At the top of a pointed ladder the two stiles lean towards each other and need tying together. The part that does it also carries what touches the wall. Use the ladder's middle and the part's own mid-height as datum.

The stiles are 25 mm wide and lean inward by 11.5°. Their centrelines are 63.4 mm from the middle at mid-height, and their flat backs lie in one plane. They have 4.1 mm rivet holes at (±65.9, -12.5) and (±60.8, +12.5).

A rubber pad 164 x 49 mm sits behind, and a steel fork with a back 89 x 28 mm in front. M4 screws join the two through your part, 32 mm either side of the middle.

The wall pushes on the pad with up to 650 N, at worst at its middle. The head may be 200 mm wide at most. Weight matters. Outdoor use, 6,000 a year.

Everything it meets is flat, so a flat plate does the job: 6061-T6 aluminium, light and bare outdoors.

Its thickness comes from the push at the middle. The stiles' inner edges are 101 mm apart at mid-height, so the moment is 650 × 101 / 4 = 16.4 Nm. On a plate 50 mm high and 4 mm thick that gives 123 MPa, against a yield of 240. At 3 mm it would be 219, with little left for a knock.

At 165 mm wide it spans both stiles, which are 162 mm over their outer faces at its lower edge, and it backs the pad. The height of 50 mm leaves 12.5 mm from each rivet's centre to the edge.

The rivet holes are 4.2 mm and the screw holes 4.5 mm, both larger than the plate is thick, so one compound die pierces and blanks it. Corners are rounded by 6 mm and the edges tumbled.

CAD program (FreeCAD, mm):

```python
"""Head plate."""

from math import cos, radians, sin, tan

import FreeCAD as App
import Part
from FreeCAD import Vector

FOOT_SPAN = 420  # between the middles of the stiles
TAPER = 1.5  # degrees, each stile's inward lean below its bend
BEND = 10
LOWER_LEG = 1680
TIP_SLOPE = TAPER + BEND
HEAD_W, HEAD_H, HEAD_T, HEAD_R, HEAD_Z = 165, 50, 4, 6, 2184
HEAD_RIVET_PITCH = 25
SCREW_SPAN = 64
HEAD_RIVET_D = 4
PUNCHED_PLAY = 0.2
SCREW_HOLE = 4.5
BEND_X = FOOT_SPAN / 2 - LOWER_LEG * sin(radians(TAPER))
BEND_Z = LOWER_LEG * cos(radians(TAPER))
HEAD_RIVETS = [(BEND_X - (HEAD_Z + z - BEND_Z) * tan(radians(TIP_SLOPE)), z) for z in (-HEAD_RIVET_PITCH / 2, HEAD_RIVET_PITCH / 2)]
HEAD_HOLES = [(side * x, z) for side in (-1, 1) for x, z in HEAD_RIVETS]
SCREW_HOLES = [(side * SCREW_SPAN / 2, 0) for side in (-1, 1)]

plate = Part.makeBox(HEAD_W, HEAD_H, HEAD_T, Vector(-HEAD_W / 2, -HEAD_H / 2, 0))
corners = [e for e in plate.Edges if abs(e.tangentAt(e.FirstParameter).z) > 0.99]
plate = plate.makeFillet(HEAD_R, corners)

holes = [Part.makeCylinder((HEAD_RIVET_D + PUNCHED_PLAY) / 2, HEAD_T + 2, Vector(x, y, -1)) for x, y in HEAD_HOLES]
holes += [Part.makeCylinder(SCREW_HOLE / 2, HEAD_T + 2, Vector(x, y, -1)) for x, y in SCREW_HOLES]

result = plate.cut(holes)
Part.show(result)
```
